- Front of a round loudspeaker box on a hospital robot: it closes the box, holds the speaker and takes the grille.
- Datum: the speaker's axis at the box's rim, z forward.
- Box: 120 mm outside; four bosses, level with the rim, on a radius of 42.5 mm at 45°, each with a 2.5 mm pilot hole for 2.9 mm tapping screws.
- Speaker: 190 g; flange 76 mm across and 2.5 mm thick; body behind it 61 mm; four holes on a radius of 34 mm at 0° and 90°. Its cone's surround stands 4 mm ahead of the flange's seat.
- Grille: a disc of 97 × 0.76 mm, which the surround must not touch.
- A hand may lean on it with 50 N.
- No screws visible from the front. Quantity: 100 a year.

Since no screw may show, both sets go under the grille. That gives a stepped ring, which I print in PETG on its flat back, without support.

The seat for the speaker is a 5 mm floor with a 62 mm opening for the 61 mm body. The recess above it is 92 mm across: wide enough for the 76 mm flange and, outside it, the heads of the four screws that go into the box. The speaker's own screws bite into 2.5 mm pilot holes through the floor.

The front is 12 mm ahead of the rim. A rebate of 97.7 mm, 1.2 mm deep, takes the grille just below the surface, and leaves 1.8 mm between its back and the surround. The outer edge is rounded 10 mm, which makes it easy to wipe and still leaves a flat rim round the grille. A leaning hand loads the outer ring, which rests on the box.

The model, in FreeCAD:

```python
"""Speaker baffle. The origin is on the speaker's axis, 32 mm behind the box's rim; z points forward."""

import FreeCAD as App
import Part
from FreeCAD import Vector
from math import cos, radians, sin

CLEAR = {2: 2.4, 3: 3.4, 4: 4.5, 5: 5.5, 6: 6.6, 8: 9.0}
PILOT = {2.2: 1.9, 2.9: 2.5}  # for tapping screws in plastic


def circle(r, count, start=0):
    return [(r * cos(radians(start + k * 360 / count)), r * sin(radians(start + k * 360 / count))) for k in range(count)]


speaker_d = 120
speaker_split = 32
speaker_depth = 44
speaker_edge_r = 10
speaker_recess_d = 92
speaker_floor = 37
speaker_cutout = 62
speaker_screws, baffle_screws = circle(34, 4), circle(42.5, 4, 45)
grille_d = 97


def dots(points, d, z, height):
    return [Part.makeCylinder(d / 2, height, Vector(x, y, z)) for x, y in points]


baffle = Part.makeCylinder(speaker_d / 2, speaker_depth - speaker_split, Vector(0, 0, speaker_split))
front_edges = [e for e in baffle.Edges if e.CenterOfMass.z > speaker_depth - 0.01]
baffle = baffle.makeFillet(speaker_edge_r, front_edges)
baffle = baffle.cut(Part.makeCylinder((grille_d + 0.7) / 2, 1.2, Vector(0, 0, speaker_depth - 1.2)))
baffle = baffle.cut(Part.makeCylinder(speaker_recess_d / 2, speaker_depth - speaker_floor, Vector(0, 0, speaker_floor)))
for points, d in (([(0, 0)], speaker_cutout), (baffle_screws, CLEAR[3]), (speaker_screws, PILOT[2.9])):
    for hole in dots(points, d, 0, speaker_depth):
        baffle = baffle.cut(hole)

result = baffle.removeSplitter()
Part.show(result)
```
